A cross brace ties a drone's two landing legs together. At each end a fitting on the brace holds the leg from inside; you design the outer half of that clamp.

Datum: where the brace's axis meets the leg's. x points outward along the brace, z up.

- Leg: round tube, 25 mm diameter, its top leaning inward from square to the brace, by 6.6° at the front and 5.8° at the rear. The fittings are made for 6.2°, and the inner half's socket for the brace takes up the 0.4° between.
- Inner half: 46 mm tall. Four pilot holes for 4.2 x 16 mm thread-forming screws run along x, at y ±20.5 and z ±16. Its face stops 0.5 mm short of the leg's middle plane.

The leg pushes outward with 90 N at rest; allow 900 N for a hard landing. The clamp must not slide down the leg. It sees mud, fertiliser and hosing. Each craft has four, so 1,200 a year.

At 1,200 a year a small mould pays, and glass-filled nylon is stiff enough to keep the clamp tight. The mould opens along the brace's axis, which is also the screws' direction, so the holes need no slides.

The cap is a half shell with a 3 mm wall round the leaning tube, 46 mm tall at the joint and drafted to about 45 mm. It also stops 0.5 mm short of the leg's middle, so a 1 mm gap stays and the screws squeeze the tube instead of closing the halves.

Two bars, 11 mm high and 52 mm long, cross the shell and carry two screws each. They are about 6 mm thick at the screws.

In a hard landing each screw takes 900 / 4 = 225 N, 5 mm outside the shell. The bar then bends at 225 × 5 / 66 mm³ = 17 MPa. Clearance holes of 4.5 mm let the screws draw the halves together.

Tightening bends the bars more than the landing does, since the gap stays open: at 500 N a screw, 500 × 5 / 66 mm³ = 38 MPa. Bars of 4 mm have only 29 mm³ and would bend at 86 MPa. Sharp corners at the shell would about double that to 170 MPa, and moist glass-filled nylon breaks at about 110 MPa. So the bars are 6 mm thick, and their outer corners with the shell, which tightening puts in tension, have a 1 mm radius. Even doubled, 38 MPa would be 76 MPa, and the radius keeps it lower. The screws still reach 16 - 6 - 1 = 9 mm into the inner half.

The model, in CadQuery:

```python
"""Brace cap."""

from math import cos, radians, sin, tan
import cadquery as cq

SKID_D = 25
TEE_L = 46
TEE_EAR = (20.5, 16)
TEE_LEAN = 6.2
TEE_WALL = 3
CLEAR = {3: 3.4, 4: 4.5, 5: 5.5, 6: 6.6, 8: 8.4}

TEE_LEG = cq.Plane(
    origin=(0, 0, 0),
    xDir=(cos(radians(TEE_LEAN)), 0, sin(radians(TEE_LEAN))),
    normal=(-sin(radians(TEE_LEAN)), 0, cos(radians(TEE_LEAN))),
)
TEE_GAP = 0.5
TEE_EAR_T = 6.5  # from the leg's middle to the bars' outer face, so the bars are 6 thick
TEE_ROOT_R = 1


def half_collar():
    """For the leaning leg, drafted along x."""
    ends = (
        cq.Workplane("XZ")
        .polyline([(-5, TEE_L / 2), (25, TEE_L / 2 - 1), (25, 1 - TEE_L / 2), (-5, -TEE_L / 2)])
        .close()
        .extrude(100, both=True)
    )
    part = cq.Workplane(TEE_LEG).circle(SKID_D / 2 + TEE_WALL).extrude(TEE_L, both=True).intersect(ends)
    for z in (TEE_EAR[1], -TEE_EAR[1]):
        face = cq.Plane(
            origin=(TEE_EAR_T - z * tan(radians(TEE_LEAN)), 0, z), xDir=(0, 1, 0), normal=(-1, 0, 0)
        )
        part = part.union(cq.Workplane(face).slot2D(2 * TEE_EAR[0] + 11, 11).extrude(8, taper=-2))
    half = cq.Workplane(TEE_LEG).center(TEE_GAP, 0).box(50, 100, 2 * TEE_L, centered=(False, True, True))
    leg = cq.Workplane(TEE_LEG).circle(SKID_D / 2).extrude(TEE_L, both=True)
    return part.intersect(half).cut(leg)


def make_brace_cap():
    holes = (
        cq.Workplane("YZ")
        .rarray(2 * TEE_EAR[0], 2 * TEE_EAR[1], 2, 2)
        .circle(CLEAR[4] / 2)
        .extrude(4 * TEE_EAR_T, both=True)
    )
    return (
        half_collar()
        .edges()
        .filter(lambda e: abs(e.Center().y) < TEE_EAR[0] and abs(abs(e.Center().z) - TEE_EAR[1]) < 1)
        .fillet(TEE_ROOT_R)  # the bars' outer corners with the shell, which the screws put in tension
        .cut(holes)
    )


result = make_brace_cap()
```
